Design the rotor that spins six screw-cap tubes at 6,600 rpm (691 rad/s) in a bench centrifuge, and comes off by hand for washing with detergent or 70% ethanol; 30,000 a year. Each tube weighs up to 3.5 g, centred 30 mm from the axis, and has a 10.5 to 10.8 mm body and a 13 mm collar, whose seat lies 18.7 mm from the axis and 13.7 mm above the hub's flange, with the tube 38 degrees off the axis, tip outward. Above that flange the hub offers a cone with 10 degree sides, 18.4 mm across at the flange and 15.8 mm at 7.4 mm; pointed teeth 6 mm high, 23.4 to 27.4 mm across, with 2.7 mm gaps 30 degrees apart; and two sprung clips, 16.8 mm across their barbs, which hook over a 15 mm edge at 10.7 mm; the motor gives 36 N mm.

Each full tube pulls outward with 0.0035 × 0.030 × 691² ≈ 50 N, so I choose injection-moulded PA6-GF30, a stiff glass-filled nylon.

The dish is square to the tubes, so every collar lands on a flat ring. It bears 50 × sin 38° ≈ 31 N on about 20 mm², or 1.6 MPa. The holes are 11.0 mm, for bodies up to 10.8 mm. Two ribs under each hole keep the tube at its angle, and a sloping skirt backs the outer ones.

A 10 degree bore centres the rotor on the hub. Above it, a 15 mm throat gives the clips their edge. Six pointed keys, 2.4 mm wide, find the gaps from any angle, with 0.3 mm of play.

The dish is only about 2.8 mm thick, so the mould halves can meet inside the slanted holes without slides. A diaphragm gate in the throat fills the rotor evenly, for balance, and is then drilled out.

The model, in build123d:

```python
"""Rotor, turning about z. The hub's flange, from which the brief measures heights, is at z = 72.6."""

import math
from build123d import *

FLANGE_R = 14.2
THROAT_R, THROAT_Z, THROAT_L, SEAT_ANGLE, SLEEVE_R, SLEEVE_Z = 7.5, 83.3, 1, 10, 11.2, 73.4
TOOTH_Z = 76
TOOTH_POINT = 40
RIB_T = 2.4
DISH_Z, ROTOR_TOP, ROTOR_R, SKIRT_Z, ROTOR_WALL, FLOOR_T = 81.7, 91.5, 33.3, 80.5, 3.6, 2.5
PLACES = 6
HOLE_D = 11
TILT = 38
HOLE_R = 18.7
HOLE_Z = 86.25
CAP_D = 13
HOLE_PLACES = [Rot(0, 0, 360 / PLACES * k) * Pos(HOLE_R, 0, HOLE_Z) * Rot(0, -TILT, 0) for k in range(PLACES)]


def seat_r(z):
    """The radius of the cone that centres the rotor, at a height."""
    return THROAT_R + (THROAT_Z - THROAT_L - z) * math.tan(math.radians(SEAT_ANGLE))


def tube_hole():
    """A tube's place, about its own axis: bore, lead-in and a flat seat for the collar."""
    r = HOLE_D / 2
    with BuildPart() as hole:
        with BuildSketch(Plane.XZ):
            Polygon((0, -16), (r, -16), (r, -0.5), (r + 0.5, 0), (CAP_D / 2 + 0.2, 0), (CAP_D / 2 + 2, 1.8), (0, 1.8), align=None)
        revolve(axis=Axis.Z)
    return hole.part


def dish_r(z):
    """The radius of the rotor's dish, which is square to the tubes, at a height."""
    return HOLE_R + (z - HOLE_Z - 0.15) / math.tan(math.radians(TILT))


wall, under, mouth, rib_z = ROTOR_WALL, DISH_Z - FLOOR_T, SLEEVE_Z + 0.5, TOOTH_Z + 0.6
with BuildPart() as ribs:  # two ribs keep each tube at its angle; the inner one ends in a pointed key
    with BuildSketch(Plane.XZ):
        Polygon((22, 87), (28.5, SKIRT_Z - 0.8), (ROTOR_R - 1.3, SKIRT_Z - 0.8), (25.3, 89), align=None)
        Polygon((SLEEVE_R - 0.5, rib_z), (HOLE_R, rib_z), (HOLE_R, 80), (14, 82), (SLEEVE_R - 0.5, 80), align=None)
    extrude(amount=RIB_T / 2, both=True)
    with BuildSketch(Plane.YZ.offset(SLEEVE_R - 0.5)):
        Polygon((0, SLEEVE_Z), (RIB_T / 2 - 0.05, SLEEVE_Z + RIB_T / 2 / math.tan(math.radians(TOOTH_POINT))), (RIB_T / 2, rib_z), (0, rib_z), align=None)
        mirror(about=Plane.YZ)
    extrude(amount=FLANGE_R - SLEEVE_R + 0.8)
with BuildPart() as rotor:
    with BuildSketch(Plane.XZ) as section:
        Polygon((seat_r(mouth) + 0.4, SLEEVE_Z), (SLEEVE_R - 0.4, SLEEVE_Z), (SLEEVE_R, mouth), (SLEEVE_R + 0.1, under), (dish_r(under + wall), under),
                (dish_r(88 + wall), 88), (ROTOR_R - 1.6, SKIRT_Z - 1.1), (ROTOR_R - 1, SKIRT_Z - 1.1), (ROTOR_R, SKIRT_Z), (ROTOR_R, SKIRT_Z + 1),
                (25.8, ROTOR_TOP), (23.6, ROTOR_TOP), (dish_r(89.5), 89.5), (dish_r(DISH_Z), DISH_Z), (THROAT_R + 2.2, DISH_Z), (THROAT_R + 1.8, THROAT_Z),
                (THROAT_R, THROAT_Z), (THROAT_R, THROAT_Z - THROAT_L), (seat_r(mouth), mouth), align=None)
        fillet(section.vertices().group_by(Axis.Y)[-1], 1.5)
    revolve(axis=Axis.Z)
    with PolarLocations(0, PLACES):
        add(ribs.part)
    with Locations(*HOLE_PLACES):
        add(tube_hole(), mode=Mode.SUBTRACT)

result = rotor.part
```
